Design the part that holds a plug-in computer module down on its baseboard by pressing on its processor through a soft pad. Take the midpoint between two standoffs as datum, at the level of their top faces: the standoffs are at x = ±12 mm, 5.6 mm across, and take M2 x 6 screws with 4 mm heads. The processor, 12.7 mm square, is centred at y = -7.8 mm with its top 0.2 to 0.5 mm below datum level. The pad, 7 mm square with 1.5 mm corner radii and 1.0 mm thick, is centred at y = -6.4 mm, wants about a quarter's squeeze and then presses with some 28 N. A debug plug needs the area 10.6 x 3.4 mm centred at y = 1.2 mm kept open. In a shock the module pushes up with 44 N at y = -10.2 mm, and the part must not stay bent. It also spreads the processor's heat in still air. Yearly need: 10,000.

Two screws on one line and a load 10.2 mm away make this a bracket, so stiffness and strength set the thickness. I use 6061-T6 aluminium, which also spreads heat, 1.3 mm thick. I estimate 160 MPa at the 4.8 mm necks beside the ears, against a yield of 240 MPa; at 1.0 mm it would be about 270.

The outline is three lobes joined by hollow curves. The upper hollow leaves the debug plug free, and the ears match the standoffs' 5.6 mm faces. The 2.4 mm holes give the screws 0.2 mm of play all round.

A recess 0.35 mm deep makes the mean gap 0.7 mm, so the pad is squeezed by about a quarter after the plate gives a little. Its three-cornered outline comes within 0.25 mm of the pad on three sides, which places it. Beyond it the nose stays full, as a stop over the processor's edge.

A die pierces and blanks the plate from strip. The recess is then milled, as its depth sets the squeeze, and the plate is tumbled and anodised.

The model, in CadQuery:

```python
"""Clip."""

from math import acos, atan2, cos, sin
import cadquery as cq

SCREW_X = 12
CLIP_T, CLIP_HOLE = 1.3, 2.4
EAR_R, NOSE_R, NOSE_DROP = 2.8, 1.5, 14
SADDLE_R, FLANK_R = 14.5, 20
NEST_CORNERS, NEST_R, NEST_DEEP = [(-5, -4.4), (0, -11.2), (5, -4.4)], 1.7, 0.35


def blend(a, ra, b, rb, radius):
    """Where a hollow edge of this radius, left of the way from lobe a to lobe b, touches the two lobes."""
    way = b - a
    span, to_a, to_b = way.Length, ra + radius, rb + radius
    angle = atan2(way.y, way.x) + acos((to_a**2 + span**2 - to_b**2) / (2 * to_a * span))
    centre = a + cq.Vector(cos(angle), sin(angle)) * to_a
    return a + (centre - a) * (ra / to_a), b + (centre - b) * (rb / to_b)


left, right, nose = cq.Vector(-SCREW_X, 0), cq.Vector(SCREW_X, 0), cq.Vector(0, -NOSE_DROP)
saddle = blend(left, EAR_R, right, EAR_R, SADDLE_R)
right_flank = blend(right, EAR_R, nose, NOSE_R, FLANK_R)
left_flank = blend(nose, NOSE_R, left, EAR_R, FLANK_R)

clip = (
    cq.Workplane("XY")
    .moveTo(saddle[0].x, saddle[0].y)
    .radiusArc(saddle[1], -SADDLE_R)
    .threePointArc((SCREW_X + EAR_R, 0), right_flank[0])
    .radiusArc(right_flank[1], -FLANK_R)
    .threePointArc((0, -NOSE_DROP - NOSE_R), left_flank[0])
    .radiusArc(left_flank[1], -FLANK_R)
    .threePointArc((-SCREW_X - EAR_R, 0), saddle[0])
    .close()
    .pushPoints([(-SCREW_X, 0), (SCREW_X, 0)])
    .circle(CLIP_HOLE / 2)
    .extrude(CLIP_T)
)
nest = cq.Workplane("XY").polyline(NEST_CORNERS).close().offset2D(NEST_R).extrude(NEST_DEEP)

result = clip.cut(nest)
```
